Frame for one half of a pom-pom maker. It carries two swinging PP arms and plugs onto a steel pin in the other half. Datum: centre of the outer face, z inwards, x through both hinges.

- Pin on z: 2.5 mm diameter, tip home at z 4, with a 2.3 mm groove, 0.8 mm wide, centred at z 12.5. Pull-off 20 N at most; 30 N press.
- The other half's boss starts at z 16.5.
- Arm barrels at x ±39, z 2.9 to 14.5: outside 7.5 mm, bore 5.35 narrowing to 5.18 mm, recess 5.9 mm from z 12.6. They snap on and must drag lightly.
- Shut: each arm's sprung tooth, radius 0.6, rests free at (33.3, 3.1) or (−33.3, −3.1), from z 4 up. Hold it; tabs pass at z 6.8.
- Open: a heel reaching 5.7 mm from each hinge, z 2.9 to 6.2, stops at x ±39 on the tooth's side with 170 N.
- Cover the 34 mm yarn opening.
- 200,000 yearly, indoors.

Snap posts, gripping jaws and catches can all be part of one ABS moulding, so no springs or screws are added. Each post is slit from z 4.4 up. Its two hooks measure 6.24 mm across, so the 5.9 mm recess keeps each one sprung by 0.17 mm for drag. Windows through the plate let straight cores form the hooks' undersides.

The centre boss is slit into two jaws with beads 2.16 mm apart. They grip the plain pin and relax into its groove as the tip meets the floor at z 4.

Beside each post the lip rises to z 6.5, under the passing tab. One end is a 35 degree face that presses the tooth about 0.35 mm out of its free position. The other end is square, at x ±39, and stops the heel.

Wings make a 44 mm disc that covers the yarn opening, all but four 1.3 mm slots. The plate is 1.8 mm thick. A spine rises toward z 7 in the middle, where the bar bends most when it is pulled off by its ends. The jaws' slit cuts it through there, down to z 4, so the plate and the boss's foot carry the bend: 10 N at each end, 42 mm out, makes 420 N·mm, and on about 21 mm³ that is 20 MPa, half of what ABS stands.

The part in FreeCAD (millimetres):

```python
"""Socket body."""

import FreeCAD as App
import Part
from FreeCAD import Vector
from math import acos, cos, degrees, radians, sin, tan

THICKNESS, TIE_GAP = 30, 1  # over both bodies, and between the arms' backs
PIVOT = 39  # centre to each hinge
DRAFT, RIB_DRAFT, SHUT_DRAFT = 1, 0.5, 2
LEAN, RIB_LEAN = tan(radians(DRAFT)), tan(radians(RIB_DRAFT))
BACK = (THICKNESS - TIE_GAP) / 2  # a body's outer face to the backs of its arms
PIN_D = 2.5
PIN_L = 22
PIN_BARE = 3
PIN_Z = (THICKNESS - PIN_L) / 2
BAR_L, BAR_W, BAR_R, DISC_D = 84.5, 12.5, 5.5, 44
PLATE, EDGE_R, LIP_W, LIP_H, ROOT_R = 1.8, 0.6, 1.3, 2.6, 0.45
LIP_BEVEL = 0.8, 1  # wide and high: lifts an arm's end wall that comes in askew
SLOT_X, SLOT_W, GROOVE_DEPTH = 11.6, 1.3, 0.45
WING_TIP_X, WING_CUT, WING_TIP_R = 18.8, 15, 1  # the wing's ends are cut off at this angle
PAD_X, CROSS_RIB_X, RIB_W = 37, 33.2, 1
SEAT_D, SEAT_H, PAD_H = 6.3, 2.9, 2.2  # the seat under each barrel, and the pad round it
SPINE_H, SPINE_END_H = 7, 4.2  # in the middle and at the barrels
DIMPLE_X, DIMPLE_R, DIMPLE_DEPTH, CENTRE_D = 6.4, 5, 0.3, 1.3
CENTRE_DEPTH = 2.5  # the centre hole cores out the boss's foot
BOSS_D, BOSS_H, BOSS_DRAFT = 7.6, (THICKNESS - PIN_BARE) / 2, 6
GUSSET_R, GUSSET_W, GUSSET_H = 6.4, 1.3, 12
SOCKET_D, MOUTH_D, SLIT_W = PIN_D + 0.1, 3, 1.35
GRIP, JAW_Z, JAW_LAND, JAW_RAMP = 0.17, 12.5, 0.5, 0.9  # the pin spreads each jaw by GRIP, less the groove's depth once it is home
POST_D, POST_H, POST_HOLE_D, SLIT_Z = 5.2, 14.3, 1.8, 4.4  # root, height and the slit's floor
WINDOW_D, ISLAND_D, WINDOW_W = 7.2, 4.7, 3.3
HOOK_Z, HOOK_W, TIP_D = 12.8, 2.3, 4.7
PLAY, DRAG = 0.2, 0.17  # the post runs free in the barrel, and each hook is sprung by DRAG against the recess
END_W = 1.4
END_H = 10.5
RECESS_D = 5.9
HOOK_D = RECESS_D + 2 * DRAG
TAB_H = 7.7
TOOTH = (-33.3, 3.1)  # where a shut arm's tooth would rest free, before the part is mirrored at the end
UNDERCUT, PRELOAD = 1.3, 0.35  # how far the arm's tooth is sprung at the crest and when shut
HOLD_ANGLE, LEAD_ANGLE = 35, 33  # the cross rib's outer end rises with the lip and carries these ramps, so that the arm seats without play
CATCH_H = BACK - TAB_H - 0.3  # the raised lip stands just under the tab
CLEAR_R = 3.9  # lip and spine stand this far from the hinge; the lip thickens to a square end there

ORIGIN, Y_AXIS, Z_AXIS = Vector(0, 0, 0), Vector(0, 1, 0), Vector(0, 0, 1)


def outline(arcs, z):
    """Closed wire of arcs (x, y, radius, start, end), counterclockwise, with straight lines between them."""
    arcs = [Part.makeCircle(r, Vector(x, y, z), Z_AXIS, start, end) for x, y, r, start, end in arcs]
    edges = []
    for arc, following in zip(arcs, arcs[1:] + arcs[:1]):
        a = arc.valueAt(arc.LastParameter)
        b = following.valueAt(following.FirstParameter)
        edges.append(arc)
        if (b - a).Length > 1e-6:
            edges.append(Part.makeLine(a, b))
    return Part.Wire(edges)


def rectangle(length, width):
    """Corners of a centred rectangle."""
    x, y = length / 2, width / 2
    return [(-x, -y), (x, -y), (x, y), (-x, y)]


def drafted(corners, z, height, angle):
    """A convex polygon raised from z by this height, its sides leaning in by this angle."""
    bottom = [Vector(x, y, z) for x, y in corners]
    top = []
    for before, corner, after in zip(bottom[-1:] + bottom[:-1], bottom, bottom[1:] + bottom[:1]):
        a, b = (corner - before).normalize(), (after - corner).normalize()
        inward = (b - a) * (height * tan(radians(angle)) / a.cross(b).Length)
        top.append(corner + inward + Vector(0, 0, height))
    return Part.makeLoft([Part.makePolygon(c + c[:1]) for c in (bottom, top)], True, True)


def bar_plan(inset, z):
    """The bar's outline, drawn in by this much."""
    x, y, r = BAR_L / 2 - BAR_R, BAR_W / 2 - BAR_R, BAR_R - inset
    return outline([(x, y, r, 0, 90), (-x, y, r, 90, 180), (-x, -y, r, 180, 270), (x, -y, r, 270, 360)], z)


def wing_plan(inset):
    """Corners of the straight sides of the wing at +y, drawn in by this much; the disc cuts off the rest."""
    half = WING_TIP_X - inset / tan(radians((90 - WING_CUT) / 2))
    y, height = BAR_W / 2 + SLOT_W + inset, DISC_D / 2
    top = half - height * tan(radians(WING_CUT))
    return [(-half, y), (half, y), (top, y + height), (-top, y + height)]


def wing_outline(inset, z):
    """The whole outline of the wing at +y with its rounded corners, drawn in by this much."""
    r, cut = WING_TIP_R - inset, radians(WING_CUT)
    x, y = wing_plan(WING_TIP_R)[1]  # centre of the inner corner's arc
    reach = DISC_D / 2 - WING_TIP_R
    turn = WING_CUT + degrees(acos((x * cos(cut) + y * sin(cut)) / reach))
    tip_x, tip_y = reach * cos(radians(turn)), reach * sin(radians(turn))
    return outline(
        [
            (x, y, r, -90, WING_CUT),
            (tip_x, tip_y, r, WING_CUT, turn),
            (0, 0, DISC_D / 2 - inset, turn, 180 - turn),
            (-tip_x, tip_y, r, 180 - turn, 180 - WING_CUT),
            (-x, y, r, 180 - WING_CUT, 270),
        ],
        z,
    )


def plate(plan, height):
    """An outline raised to this height, its sides leaning in, its top edge bevelled and its bottom edge rounded."""
    wide, high = LIP_BEVEL
    solid = Part.makeLoft(
        [plan(0, 0), plan((height - high) * LEAN, height - high), plan(height * LEAN + wide, height)],
        True,
        True,
    )
    bottom = min(solid.Faces, key=lambda face: face.CenterOfMass.z)
    return solid.makeFillet(EDGE_R, bottom.Edges)


def post():
    """Hinge post, slit into two springs with a hook on each."""
    r = (POST_D - PLAY) / 2  # rounder than the bore, so that the corners stay clear
    x = HOOK_D / 2 - r
    hooks = (
        Part.Face(outline([(x, 0, r, -90, 90), (-x, 0, r, 90, 270)], HOOK_Z))
        .extrude(Vector(0, 0, POST_H - HOOK_Z))
        .common(Part.makeBox(WINDOW_D, HOOK_W, POST_H, Vector(-WINDOW_D / 2, -HOOK_W / 2, 0)))
    )
    profile = [(0, 0), (WINDOW_D / 2, 0), (WINDOW_D / 2, HOOK_Z), (TIP_D / 2, POST_H), (0, POST_H), (0, 0)]
    envelope = Part.Face(  # land and lead-in
        Part.makePolygon([Vector(0, y, z) for y, z in profile])
    ).revolve(ORIGIN, Z_AXIS, 360)
    return (
        Part.makeCone(POST_D / 2, POST_D / 2 - POST_H * RIB_LEAN, POST_H)
        .fuse(hooks)
        .common(envelope)
        .cut(slit(SLIT_Z, POST_H))
        .rotated(ORIGIN, Z_AXIS, 90)  # hooks toward the bar's sides
    )


def slit(root, top):
    """A round-bottomed slit along y, SLIT_W wide at the top."""
    wide = SLIT_W / 2
    narrow = wide - (top - root) * LEAN
    section = [(-narrow, root), (narrow, root), (wide, top), (-wide, top), (-narrow, root)]
    solid = Part.Face(Part.makePolygon([Vector(x, -BOSS_D, z) for x, z in section])).extrude(Vector(0, 2 * BOSS_D, 0))
    floor = min(solid.Faces, key=lambda face: face.CenterOfMass.z)
    return solid.makeFillet(ROOT_R, [edge for edge in floor.Edges if edge.Length > SLIT_W])


def windows():
    """The two curved windows beside a post, up to the undersides of its hooks."""
    return (
        Part.makeCone(WINDOW_D / 2, WINDOW_D / 2 - HOOK_Z * tan(radians(SHUT_DRAFT)), HOOK_Z)
        .common(drafted(rectangle(WINDOW_W, BAR_W), 0, HOOK_Z, SHUT_DRAFT))
        .cut(Part.makeCone(ISLAND_D / 2, ISLAND_D / 2 + HOOK_Z * RIB_LEAN, HOOK_Z))
    )


def catch():
    """Corners of the raised lip's two parts: the catch, with a holding face that presses on the closed arm's tooth,
    a crest and a lead-in; and the wall from there to the stop face. Both run out past the bar's side."""
    r, hold, side = END_W / 2 - END_H * RIB_LEAN, radians(HOLD_ANGLE), BAR_W / 2
    touch = Vector(TOOTH[0] + PRELOAD - r * cos(hold), TOOTH[1] + r * sin(hold), 0)
    face = Vector(sin(hold), cos(hold), 0)
    foot, crest = touch - face * r, touch + face * ((TOOTH[0] - r + UNDERCUT - touch.x) / face.x)
    back = foot.x - ROOT_R
    lead_y = crest.y + (crest.x - back) / tan(radians(LEAD_ANGLE))
    slope = (side - LIP_W - CLEAR_R) / (back + PIVOT)
    return (
        [(foot.x, foot.y), (crest.x, crest.y), (back, lead_y), (back, foot.y)],
        [(-PIVOT, CLEAR_R), (foot.x, CLEAR_R + slope * (foot.x + PIVOT)), (foot.x, BAR_W), (-PIVOT, BAR_W)],
    )


def raised_ends():
    """Where the lip is raised for the arms: each end starts as the catch, and ends as the opening stop."""
    root = LIP_H - LIP_BEVEL[1] - 0.1  # just under the bevel
    hook, wall = (drafted(corners, root, CATCH_H, RIB_DRAFT) for corners in catch())
    end = hook.fuse(wall).removeSplitter()
    return end.fuse(end.rotated(ORIGIN, Z_AXIS, 180))


def bar(ends):
    """The bar, bevelled at the lip's height but for its raised ends."""
    wide, high = LIP_BEVEL
    slope = wide / high + LEAN
    flare = 2 * high * slope - (LIP_H - high) * LEAN  # the bevel, carried on down and outward
    low = Part.makeLoft(
        [bar_plan(-flare, LIP_H - 3 * high), bar_plan(3 * high * slope - flare, LIP_H)], True, True
    )
    return plate(bar_plan, CATCH_H).common(low.fuse(ends))


def hollow():
    """The hollow of the inner face, which leaves a lip all round."""
    inset = LIP_W - SEAT_H * LEAN  # at the mouth, from where the sides lean in toward the floor
    middle = Part.makeLoft([bar_plan(inset, 0), bar_plan(LIP_W, SEAT_H)], True, True)
    neck = drafted(rectangle(2 * (SLOT_X - inset), BAR_W + 2 * SLOT_W + 4 * LIP_W), 0, SEAT_H, DRAFT)
    disc = Part.makeCone(DISC_D / 2 - inset, DISC_D / 2 - LIP_W, SEAT_H)
    wing = drafted(wing_plan(inset), 0, SEAT_H, DRAFT).common(disc)
    solid = middle.multiFuse([neck, wing, wing.mirror(ORIGIN, Y_AXIS)]).removeSplitter()
    floor = max(solid.Faces, key=lambda face: face.CenterOfMass.z)
    return (
        solid.makeFillet(ROOT_R, floor.Edges)
        .rotated(ORIGIN, Vector(1, 0, 0), 180)  # mouth upward
        .translated(Vector(0, 0, PLATE + SEAT_H))
    )


def body():
    """All that the two bodies share."""
    # bar and wings
    ends = raised_ends()
    wing = plate(wing_outline, LIP_H)
    # a web joins the wings to the bar, and leaves a groove from slot to slot
    web = drafted(
        rectangle(2 * SLOT_X, BAR_W + 2 * SLOT_W + 2 * LIP_W), GROOVE_DEPTH, LIP_H - GROOVE_DEPTH, DRAFT
    )
    # hollow inner face with a lip all round
    part = bar(ends).fuse(web).fuse(wing).fuse(wing.mirror(ORIGIN, Y_AXIS)).removeSplitter()
    part = part.cut(hollow().cut(ends))

    # cross ribs, and end pads with a seat for each barrel
    cross_rib = drafted(rectangle(RIB_W, BAR_W - 2 * LIP_W + ROOT_R), PLATE, LIP_H - PLATE, DRAFT)
    pads = (
        Part.Face(bar_plan(LIP_W / 2, PLATE))
        .extrude(Vector(0, 0, PAD_H - PLATE))
        .cut(Part.makeBox(2 * PAD_X, BAR_W, PAD_H, Vector(-PAD_X, -BAR_W / 2, 0)))
    )
    seat_z = LIP_H - LIP_BEVEL[1]
    seat = Part.makeCone(
        SEAT_D / 2, SEAT_D / 2 - (SEAT_H - seat_z) * LEAN, SEAT_H - seat_z, Vector(0, 0, seat_z)
    ).rotated(ORIGIN, Z_AXIS, 90)  # its seam falls in a window
    for side in (-1, 1):
        part = part.fuse(cross_rib.translated(Vector(side * CROSS_RIB_X, 0, 0)))
    part = part.fuse(pads)
    for side in (-1, 1):
        part = part.fuse(seat.translated(Vector(side * PIVOT, 0, 0)))

    # spine, deepest where the bar bends most
    x, z = PIVOT - CLEAR_R, SPINE_END_H
    profile = [(-x, PLATE), (x, PLATE), (x - z * LEAN, z), (0, SPINE_H), (z * LEAN - x, z), (-x, PLATE)]
    spine = (
        Part.Face(Part.makePolygon([Vector(px, -RIB_W, pz) for px, pz in profile]))
        .extrude(Vector(0, 2 * RIB_W, 0))
        .fuse(  # runs on under the barrels into the seats
            Part.makeBox(2 * PIVOT, 2 * RIB_W, LIP_H - PLATE, Vector(-PIVOT, -RIB_W, PLATE))
        )
        .removeSplitter()
        .common(drafted(rectangle(BAR_L, RIB_W), PLATE, SPINE_H - PLATE, RIB_DRAFT))
    )
    # centre boss with two gussets
    height = BOSS_H - PLATE
    boss = Part.makeCone(
        BOSS_D / 2, BOSS_D / 2 - height * tan(radians(BOSS_DRAFT)), height, Vector(0, 0, PLATE)
    )
    sections = []
    for corners, z in ((rectangle(2 * GUSSET_R, GUSSET_W), PLATE), (rectangle(2 * PIN_D, RIB_W), GUSSET_H)):
        sections.append(Part.makePolygon([Vector(px, py, z) for px, py in corners + corners[:1]]))
    gussets = Part.makeLoft(sections, True, True)
    part = part.fuse(spine).fuse(boss).fuse(gussets)

    # hinge posts, cored out, and their windows
    depth = POST_H - PLATE
    core = Part.makeCone(POST_HOLE_D / 2 - depth * RIB_LEAN, POST_HOLE_D / 2, depth)
    for x in (-PIVOT, PIVOT):
        part = (
            part.fuse(post().translated(Vector(x, 0, 0)))
            .cut(windows().translated(Vector(x, 0, 0)))
            .cut(core.translated(Vector(x, 0, PLATE)))
        )

    # outer face: three dimples and the centre hole
    for x in (-DIMPLE_X, 0, DIMPLE_X):
        part = part.cut(Part.makeSphere(DIMPLE_R, Vector(x, 0, DIMPLE_DEPTH - DIMPLE_R), Vector(0, -1, 0)))
    return part.cut(Part.makeCylinder(CENTRE_D / 2, CENTRE_DEPTH))


# the pin bottoms in a slit socket; a bead in each jaw, oval so that the slit's edges stay clear, rides on it
free, tight, low = SOCKET_D / 2, PIN_D / 2 - GRIP, JAW_Z - JAW_LAND / 2
socket = Part.makeLoft(
    [
        Part.Wire(Part.Ellipse(Vector(0, 0, z), y, x).toShape())
        for z, x, y in (
            (PIN_Z, free, free),
            (low - JAW_RAMP, free, free),
            (low, tight, PIN_D / 2),
            (low + JAW_LAND, tight, PIN_D / 2),
            (BOSS_H, MOUTH_D / 2, MOUTH_D / 2),
        )
    ],
    True,
    True,
).rotated(ORIGIN, Z_AXIS, 90)  # the long way along the slit

result = (
    body()
    .mirror(ORIGIN, Y_AXIS)  # the raised ends change sides
    .cut(socket)
    .cut(slit(PIN_Z, BOSS_H))
    .removeSplitter()
)
Part.show(result)
```
